A camera and a line laser look forward out of a robot vacuum's bumper. This frame fills the bumper's opening and carries their window. Datum: the robot's vertical axis, heights from the floor, in mm.

- The opening is 106.2 x 48.2 with corners of 8.1, centred at height 49. The bumper's wall is 2.5 thick. Its outside has a radius of 174.7 at that height and leans inward by 0.6° toward the top.
- The front must lie flush with the bumper. A knock must not push the frame out or in.
- The bumper gives way by 3 to the rear. There the front edge of the chassis floor, 50 wide and at heights of 22 to 24.5, backs up the frame. The edge has a radius of 171 about the axis of the pushed-in bumper.
- The window is a curved pane, 67 x 39, with an outer radius of 169.2. It is fitted from behind.
- Keep a clear view of 61 x 33. From 2 mm in front of the pane, the frame must open outward by at least 45°.
- Bumps against furniture; no stray light from the frame.
- 300,000 a year.

Black polycarbonate takes the knocks and reflects little light. The frame is injection moulded and drawn toward the front, with its gate at the end of the flange, where the bumper hides it.

The body is about 106.0 x 47.8 mm at the face, so it locates itself in the opening with 0.1 to 0.2 mm a side, and its face follows the bumper's lean. A flange 1.4 mm thick reaches 1.9 mm past the opening at both sides and below. It is glued to the back of the bumper's wall, so the frame can't fall out forward. Until the bumper has given way by 3 mm, only the glue holds it against a knock from the front, which must be tested. Then the lower flange, whose back has a radius of about 171.05, comes within 0.1 mm of the chassis floor, which takes a hard knock; the top still relies on the glue.

Round the clear view the back stands in to a radius of 169.2 and gives the pane a seat 3 mm wide on each side. The lip there is 1.8 mm thick. From it the frame flares to about 96 x 42 mm at the face. Above and below, it opens 5 mm for every 4.3 mm of depth, about 49°, and flatter still at the sides.

The part of the back that stands in is 77 mm wide, 5 mm more than the pane at each side. At 69 mm, the back would step forward just outside the seat, while the flare is still low. That would leave only about 0.8 mm beside a sharp corner, in a part that takes knocks; at 77 mm, about 1.5 mm is left.

CAD program (CadQuery, mm):

```python
"""Bezel."""

import math
import cadquery as cq

WALL = 2.5
DRAFT = 0.6
LEAN = math.tan(math.radians(DRAFT))
BODY_R = 175
SKIRT_Z = 19
BEZEL, BEZEL_Z, WINDOW = (106, 48, 8), 49, (61, 33, 5)  # width, height, corner
WINDOW_R = 169.2


def skin_r(z, depth=0):
    return BODY_R - depth - (z - SKIRT_Z) * LEAN


def panel(z, width, height, radius, y0, y1, angle=0):
    """A rounded rectangle in x and z, drawn along y from y0 out to y1."""
    return (
        cq.Workplane("XZ", origin=(0, y0, z))
        .sketch()
        .rect(width, height)
        .vertices()
        .fillet(radius)
        .finalize()
        .extrude(y0 - y1, taper=angle)
    )


def lean_cone(depth):
    """All that lies deeper than this under the side of the robot."""
    return (
        cq.Workplane("XZ")
        .polyline([(0, 0), (skin_r(0, depth), 0), (skin_r(100, depth), 100), (0, 100)])
        .close()
        .revolve(360, (0, 0, 0), (0, 1, 0))
    )


def funnel(inner_r, outer_r):
    """The bezel's flare, from the window out to the bumper's face, and straight on beyond both."""

    def curved(width, height, corner, depth):
        x, z = width / 2 - corner, height / 2 - corner
        arcs = []
        for i, (cx, cz) in enumerate([(x, z), (-x, z), (-x, -z), (x, -z)]):
            angles = [math.radians(90 * i + 15 * k) for k in range(7)]
            arcs.append([(cx + corner * math.cos(a), BEZEL_Z + cz + corner * math.sin(a)) for a in angles])
        edges = []
        for i, arc in enumerate(arcs):
            (xa, za), (xb, zb) = arc[-1], arcs[(i + 1) % 4][0]
            side = [(xa + (xb - xa) * k / 6, za + (zb - za) * k / 6) for k in range(7)]
            for points in (arc, side):
                edges.append(cq.Edge.makeSpline([cq.Vector(px, depth(px), pz) for px, pz in points]))
        return cq.Wire.assembleEdges(edges)

    def round_at(radius):
        return lambda x: -math.sqrt(radius**2 - x**2)

    mouth = (BEZEL[0] - 5, BEZEL[1] - 5, BEZEL[2] - 2)
    return cq.Solid.makeLoft(
        [
            curved(*WINDOW, lambda x: -150),
            curved(*WINDOW, round_at(inner_r)),
            curved(*mouth, round_at(outer_r)),
            curved(*mouth, lambda x: -190),
        ],
        True,
    )


front = panel(BEZEL_Z, BEZEL[0] + 0.1, BEZEL[1] + 0.1, BEZEL[2] + 0.05, -160, -190, DRAFT).intersect(lean_cone(0))
flange = panel(BEZEL_Z - 1.2, BEZEL[0] + 4, BEZEL[1] + 1.6, BEZEL[2], -150, -190).intersect(lean_cone(WALL))
bezel = front.union(flange).cut(cq.Workplane("XY").circle(WINDOW_R).extrude(100))

# The back stands in round the pane, and further at the sides, where the flare is still low
bezel = bezel.cut(
    lean_cone(WALL + 1.4).cut(panel(BEZEL_Z, WINDOW[0] + 16, WINDOW[1] + 8, WINDOW[2] + 4, -140, -190))
)
bezel = bezel.cut(cq.Workplane(obj=funnel(WINDOW_R + 1.8, BODY_R + 0.3)))

result = bezel
```
